- Right side of a small outdoor rover's body, carrying two wheel drives. 40 a year.
- Datum: outer face, mid-length, axle height; x backward, y up, z inward.
- Drives at x ±115. Inside: 37 mm gearbox, face at z 3, centre at y 7, with a 12 mm boss on the axle. Outside: bearing housing with a 20.9 mm spigot, 1.2 long. Four M3 screws clamp both, at (±15.5, 7) and (±7.75, 20.4) from the axle.
- Posts at x ±146: M3 screws at y 10.9 and 40.9, 3 mm dowel at y 25.9, 4 mm into the wall.
- Deck at y 51.7: M3 clearance holes at x 0, ±40, ±90, ±138.
- Floor at y -12: M3 screws at x ±90. From x ±122 it rises at 30° to y 0. Its upturned lips stand at z 8.3.
- Edge screws and dowels lie at z 4.
- Each wheel: 20 N up, bumps five times, and 18 N sideways at 60 below the axle. Mud.

Screws enter this wall from all four edges, so the edges set its thickness. 7.94 mm flat bar in 6061-T6 leaves 2.5 mm beside each M3 thread and still passes the floor's lips. It is milled mostly from the inside and keeps the bar's faces.

Between the drives a pocket leaves 2 mm. Behind each gearbox the skin is 3 mm, as the gearbox face demands. Those pockets are 39.5 wide for the 37 mm gearbox and run out at the bottom. A 10 mm rib at x ±90 separates the pockets and takes the floor screw.

The top rail is 11 deep: the drilled holes end about 8.6 down, so they stay blind. Outside, a recess 21 across and 1.4 deep centres each bearing housing, leaving 1.6 mm of skin round the boss. The lower edge follows the floor's ramps with a 1 mm gap along the length.

The model, in build123d:

```python
"""Side wall. Outer face at z = 0, axles on y = 0."""

from math import cos, radians, sin, tan
from build123d import *

TYRE_D = 120
WHEELBASE = 230
AXLE_X, AXLE_Z = WHEELBASE / 2, TYRE_D / 2
CORNERS = [(1, 1), (1, -1), (-1, -1), (-1, 1)]  # signs of the post screws: end of the wall, upper or lower
M2, M3, M4 = 2, 3, 4
M3_CLEAR = 3.4
M3_DEPTH = 6.8
M3_DEEP = 7.8
TAP_LEAD = 2  # drilled beyond the thread, in pitches
PITCH = {M2: 0.4, M3: 0.5, M4: 0.7}
DOWEL_D = 3
DOWEL_DEPTH = 4.5
DOWEL_FIT = 0.02
BODY_L = 320
TOP_Z = 114
SHEET = 2.28
WALL_T, POST = 7.94, 14  # the walls keep the faces of 5/16 inch flat bar
SKIN, THIN_SKIN = 3, 2  # left by the pockets: behind the motors, and between them
END_Z, SILL_Z = 60, 51  # the wall's lower edge above the ground: at its ends, and between the wheels
FLOOR_Z = 48
WALL_TOP = TOP_Z - SHEET
MID_Z = (WALL_TOP + END_Z) / 2
SIDE_L = BODY_L - 2 * POST
TOP_RAIL, LOW_RAIL, END_RAIL, RIB, POCKET_R = 11, 5, 11.5, 10, 6
SILL_X, SILL_RUN, OUTLINE_R = 76, 8, 10  # the wall drops to the floor behind each tyre
RAMP_X, RAMP_ANGLE, RAMP_GAP = 122, 30, 1  # floor and walls rise toward the ends
RAMP_RUN = (END_Z - FLOOR_Z) / tan(radians(RAMP_ANGLE))
RIB_X = 90
SIDE_SCREW_X = (-138, -40, 40, 138)
SPARE_X = (-RIB_X, 0, RIB_X)
LONG_SCREW_Z = 15
SHAFT_OFFSET = 7
MOTOR_PCD = 31
BOSS_HOLE = 12.1
MOTOR_HOLES = [(MOTOR_PCD / 2 * cos(radians(a)), SHAFT_OFFSET + MOTOR_PCD / 2 * sin(radians(a))) for a in range(0, 360, 60)]
MOTOR_SCREWS = MOTOR_HOLES[:4]
RECESS_D = 21
RECESS_DEPTH = 1.4
SIDE_TAPS = [((x, WALL_TOP - AXLE_Z, WALL_T / 2), (0, -1, 0), M3, M3_DEPTH) for x in SIDE_SCREW_X + SPARE_X]
SIDE_TAPS += [((s * RIB_X, FLOOR_Z - AXLE_Z, WALL_T / 2), (0, 1, 0), M3, M3_DEEP) for s in (1, -1)]
SIDE_TAPS += [((s * SIDE_L / 2, MID_Z - AXLE_Z + v * LONG_SCREW_Z, WALL_T / 2), (-s, 0, 0), M3, M3_DEEP) for s, v in CORNERS]
SIDE_DOWELS = [((s * SIDE_L / 2, MID_Z - AXLE_Z, WALL_T / 2), (-s, 0, 0), DOWEL_D + DOWEL_FIT) for s in (1, -1)]
BAY_X = (RIB_X + RIB / 2, SIDE_L / 2 - END_RAIL)
POCKET_TOP = WALL_TOP - TOP_RAIL - AXLE_Z
BAY_LOW = FLOOR_Z - AXLE_Z - 2 * POCKET_R
SIDE_POCKETS = [(RIB / 2 - RIB_X, RIB_X - RIB / 2, SILL_Z + LOW_RAIL - AXLE_Z, POCKET_TOP, THIN_SKIN),
                (*BAY_X, BAY_LOW, POCKET_TOP, SKIN), (-BAY_X[1], -BAY_X[0], BAY_LOW, POCKET_TOP, SKIN)]
ABOVE = (Align.CENTER, Align.CENTER, Align.MIN)


def tapped_hole(size, depth):
    """A blind thread below the origin, with the tap drill's hole and point under it."""
    core = (size - PITCH[size]) / 2
    drilled = depth + TAP_LEAD * PITCH[size]
    with BuildPart() as hole:
        with BuildSketch(Plane.XZ):
            Polygon((0, 0), (0, -drilled - core / tan(radians(59))), (core, -drilled), (core, -depth), (size / 2, -depth), (size / 2, 0), align=None)
        revolve(axis=Axis.Z)
    return hole.part


def dowel_hole(d):
    """A blind reamed hole below the origin, with the drill's point under it."""
    with BuildPart() as hole:
        with BuildSketch(Plane.XZ):
            Polygon((0, 0), (0, -DOWEL_DEPTH - d / 2 / tan(radians(59))), (d / 2, -DOWEL_DEPTH), (d / 2, 0), align=None)
        revolve(axis=Axis.Z)
    return hole.part


def mouth(at, way):
    return Plane(at, z_dir=-Vector(way)).location


def pocket_floor(x0, x1, y0, y1, skin):
    with BuildSketch(Plane.XY.offset(skin)) as sketch:
        with Locations(((x0 + x1) / 2, (y0 + y1) / 2)):
            RectangleRounded(x1 - x0, y1 - y0, POCKET_R)
    return sketch.sketch


def side_outline():
    top, end, sill, low = (z - AXLE_Z for z in (WALL_TOP, END_Z, SILL_Z, FLOOR_Z))
    foot = RAMP_X - RAMP_GAP
    half = [(SILL_X, sill), (SILL_X + SILL_RUN, low), (foot, low), (foot + RAMP_RUN, end), (SIDE_L / 2, end), (SIDE_L / 2, top)]
    with BuildSketch() as sketch:
        Polygon(*half, *[(-x, y) for x, y in half[::-1]], align=None)
        fillet(sketch.vertices().filter_by_position(Axis.X, 1 - SIDE_L / 2, SIDE_L / 2 - 1), OUTLINE_R)
    return sketch.sketch


with BuildPart() as wall:
    extrude(side_outline(), WALL_T)
    for pocket in SIDE_POCKETS:
        extrude(pocket_floor(*pocket), WALL_T, mode=Mode.SUBTRACT)
    with Locations((AXLE_X, 0), (-AXLE_X, 0)):
        Hole(BOSS_HOLE / 2)
        Cylinder(RECESS_D / 2, RECESS_DEPTH, align=ABOVE, mode=Mode.SUBTRACT)
        with Locations(*MOTOR_SCREWS):
            Hole(M3_CLEAR / 2)
    add([mouth(at, way) * tapped_hole(size, depth) for at, way, size, depth in SIDE_TAPS], mode=Mode.SUBTRACT)
    add([mouth(at, way) * dowel_hole(d) for at, way, d in SIDE_DOWELS], mode=Mode.SUBTRACT)

result = wall.part
```
